The rear of a robot's camera head is closed by a flat lid, and rain must stay out of the joint between them.

Positions are from the lid's centre, across and up:
- Head and lid are both 101.6 mm square; the lid has 1.5 mm corners, the head sharp ones. The head's wall is 3.2 mm thick; inside it a bent cover plate lies flush with the wall's end, 0.3 mm from the side walls and about 7 mm from top and bottom, where its bends curve away.
- Four M4 screws at ±36, ±35 mm pull the lid on.
- Two cable glands pass the lid at ±33, 17 mm. Their nuts, 17 mm across flats, lie against its inner face.
- A grommet for a third cable passes it at 33, -2 mm.
- The laser-cut and sawn faces aren't machined flat.
- The lid comes off for service.

40 a year.

A strip on the 3.2 mm wall alone would be fragile and hard to place. The gasket is therefore a full sheet of the lid's own outline. It bridges the gap between wall and cover plate, and the four screws locate it.

The sheet is 1.5 mm rubber, squeezed to 1.25 mm. That 17 % takes up unevenness in the cut faces, but solid rubber is too stiff for it. About 7,600 mm² of the sheet is pressed against wall and cover plate; at a modulus of 4 MPa that takes 5 kN even if the rubber could spread freely, and far more when friction holds it. The thin lid would bow between its four M4 screws first. The sheet must therefore be cut from soft closed-cell sponge rubber, also 1.5 mm thick: at about 0.05 MPa it needs only some 400 N, or 100 N a screw.

The gland nuts need room, since they lie inside the lid. A nut of 17 mm across flats measures 19.6 mm over its corners, so its opening is 22 mm. On the other side, gland and grommet are only 19 mm apart, and one slot of the same width serves both. About 5 mm of rubber stays between the openings and the 4.5 mm screw holes.

It is laser-cut from flat sheet, so it needs no mould, and a spare can be cut at any time.

The part in build123d (millimetres):

```python
"""Head gasket."""

import math
from build123d import *

INCH = 25.4
CLEAR = {3: 3.4, 4: 4.5, 5: 5.5, 6: 6.6, 8: 9, 10: 11}  # clearance holes
Z = Vector(0, 0, 1)
HEAD_W = 4 * INCH
LID_GASKET = 1.5
LID_SCREWS = [(y, z) for y in (-36, 36) for z in (-35, 35)]
HEAD_LEAD, TILT_LEAD, LAMP_LEAD, LID_WAY = (33, 17), (-33, 17), (33, -2), 22  # x, y of the lid's two glands and its grommet, and the width of the openings behind them


def frame(origin, z, x=None):
    return Plane(origin=origin, z_dir=z, x_dir=x).location


def level(spots, z):
    return [(x, y, z) for x, y in spots]


def rounded(points):
    """Lines and tangent arcs through (x, y) or (x, y, radius)."""
    spots, edges = [Vector(*p[:2]) for p in points], []
    last = spots[0]
    for before, here, after, point in zip(spots, spots[1:], spots[2:] + [None], points[1:]):
        start = end = here
        if after is not None and len(point) > 2 and point[2]:
            back, on = (before - here).normalized(), (after - here).normalized()
            half = math.acos(back.dot(on)) / 2
            start, end = here + back * (point[2] / math.tan(half)), here + on * (point[2] / math.tan(half))
        if (start - last).length > 1e-6:
            edges.append(Edge.make_line(last, start))
        if start != end:
            edges.append(Edge.make_three_point_arc(start, here + (back + on).normalized() * (point[2] / math.sin(half) - point[2]), end))
        last = end
    return edges


def outline(points, plane=Plane.XY):
    """A closed shape with rounded corners."""
    seam = ((points[0][0] + points[-1][0]) / 2, (points[0][1] + points[-1][1]) / 2)
    face = Face(Wire(rounded([seam, *points, seam]))).clean()
    return plane * (face if face.normal_at().Z > 0 else -face)


def cut_round(profile, spots, along):
    tool = Solid.revolve(outline([(0, 0), *profile, (0, profile[-1][1])] if profile[-1][0] else [(0, 0), *profile], Plane.XZ), 360, Axis.Z)
    add([tool.moved(frame(spot, along)) for spot in spots], mode=Mode.SUBTRACT)


def drilled(d, spots, depth, along=-Z, lead=0):
    """Through holes, with a lead-in if they take a fit. At a thread's diameter they are tapped."""
    cut_round(([(d / 2 + lead, 0)] if lead else []) + [(d / 2, lead), (d / 2, depth)], spots, along)


def flat_pad(length, width, thickness, corner=2):
    with BuildPart() as pad:
        with BuildSketch():
            RectangleRounded(length, width, corner)
        extrude(amount=thickness)
    return pad.part


def lid_ways():
    with BuildSketch() as shape:
        SlotCenterPoint([(a + b) / 2 for a, b in zip(HEAD_LEAD, LAMP_LEAD)], LAMP_LEAD, LID_WAY)
        with Locations(TILT_LEAD):
            Circle(LID_WAY / 2)
    return shape.sketch


with BuildPart() as gasket:
    add(flat_pad(HEAD_W, HEAD_W, LID_GASKET, 1.5))
    extrude(lid_ways(), LID_GASKET, dir=Z, mode=Mode.SUBTRACT)
    drilled(CLEAR[4], level(LID_SCREWS, LID_GASKET), LID_GASKET)

result = gasket.part
```
